A fan filter unit for cleanroom ceilings has its motor inside the fan wheel, to save height. This part is the wheel's back and blades. Heights in mm from the housing's top face, up positive.

- Move 0.27 m³/s at 120 Pa and 1300 rpm, anticlockwise from above, and discharge all round without a volute.
- Take 70 W, so 0.51 N·m, from an aluminium hub. Its neck is 23 across, between 28 mm collars at +16 and +20; flats 18 apart cut neck and upper collar.
- Carry a 315 mm shroud whose flat underside is at -22. The blades are welded into grooves in it, 1 mm deep; heights are as welded.
- Clear the motor: 115 across, top at -13, edge rounded 14; ears and studs out to radius 79.5, up to -77. Let cooling air past it.
- Clear a plate at -95, and lift out through a 320 mm opening.
- Keep the blades outside the inlet's 220 mm bore, away from fingers.
- Shed nothing; 3,000 a year.

Blades, disc and dome in one piece call for moulding. PA6-GF30 is moulded round the hub, whose flats drive it: 514 N·mm / (2 × 4.8 mm) = 54 N on 29 mm², about 2 MPa.

The back disc runs 5 mm above the plate and rises in a dome over the motor, 3.5 mm from its shoulder at the closest. Eleven vents of about 9 mm near the crown let cooling air out.

At equal speed pressure follows diameter squared. If 315 mm gives 120 Pa, 250 mm gives only 76 Pa. The wheel still passes the opening with 2.5 mm all round.

The eleven blades curve backward, so they need no volute. They begin 8 mm outside the inlet's bore. Each is 66 mm high and thins from 3.6 to 1.3 mm, through 1 degree of draft per side. Fillets of 1.5 mm ease their roots.

Spinning loads the rim little: 1360 × 21.4² = 0.6 MPa.

The part in build123d (millimetres):

```python
"""Impeller."""

from build123d import *

DECK = 95
WHEEL_D, WHEEL_WALL, DISC = 315, 3, 8 - DECK  # DISC: the back disc's upper face
DOME = [(21, 20), (64, -20), (90, DISC)]  # radius and height: crown, flank, foot
DOME_INSIDE = [(20, 16), (61, -21), (87.3, DISC - WHEEL_WALL)]
ROOT_R = 1.5  # where dome and blades meet the back disc
VENT_D, VENT_PCD = 9, 76  # air from the plenum passes the motor and leaves by the crown
CROWN, CROWN_UNDER = DOME[0][1], DOME_INSIDE[0][1]
BLADES, BLADE_T, BLADE_R, BLADE_WRAP, BLADE_DRAFT = 11, 3.6, 260, 24, 1
BLADE_IN = 120
BLADE_OUT = 154
BLADE_TONGUE = 1
SHROUD = -22
HUB_D = 28
HUB_NECK = 23
HUB_FLATS = 18


def polar(radius, angle):
    return Vector(radius, 0).rotate(Axis.Z, angle)


def edges_at(builder, z):
    return builder.edges().filter_by(lambda e: all(abs((e @ k).Z - z) < 0.01 for k in (0, 0.5, 1)))


def blades(thickness=BLADE_T):
    """Backward-curved for a wheel that turns anticlockwise, seen from the inlet."""
    with BuildPart() as row:
        with BuildSketch(Plane.XY.offset(DISC)):
            with BuildLine(mode=Mode.PRIVATE):
                camber = RadiusArc(polar(BLADE_IN, 0), polar(BLADE_OUT, -BLADE_WRAP), BLADE_R)
            with PolarLocations(0, BLADES):
                SlotArc(camber, thickness)
        extrude(amount=SHROUD + BLADE_TONGUE - DISC, taper=BLADE_DRAFT)
    return row.part


def dome_room():
    with BuildPart() as room:
        with BuildSketch(Plane.XZ):
            with BuildLine():
                ThreePointArc(*DOME_INSIDE)
                Polyline(DOME_INSIDE[0], (0, CROWN_UNDER), (0, DISC - WHEEL_WALL), DOME_INSIDE[-1])
            make_face()
        revolve(axis=Axis.Z)
    return room.part


with BuildPart() as wheel:
    with BuildSketch(Plane.XZ):
        with BuildLine():
            ThreePointArc(*DOME)
            Polyline(DOME[-1], (WHEEL_D / 2, DISC), (WHEEL_D / 2, DISC - WHEEL_WALL), (0, DISC - WHEEL_WALL), (0, CROWN), DOME[0])
        make_face()
    revolve(axis=Axis.Z)
    add(dome_room(), mode=Mode.SUBTRACT)
    with PolarLocations(VENT_PCD / 2, BLADES, 180):
        Cone(VENT_D / 2 - 0.6, VENT_D / 2 + 0.6, 2 * CROWN, mode=Mode.SUBTRACT)
    with BuildSketch(Plane.XY.offset(CROWN_UNDER)):  # moulded round the hub's neck
        Circle(HUB_NECK / 2)
        Rectangle(HUB_D, HUB_FLATS, mode=Mode.INTERSECT)
    extrude(amount=CROWN - CROWN_UNDER, mode=Mode.SUBTRACT)
    add(blades())
    fillet(edges_at(wheel, DISC).sort_by(SortBy.LENGTH)[:-1], ROOT_R)

result = wheel.part
```
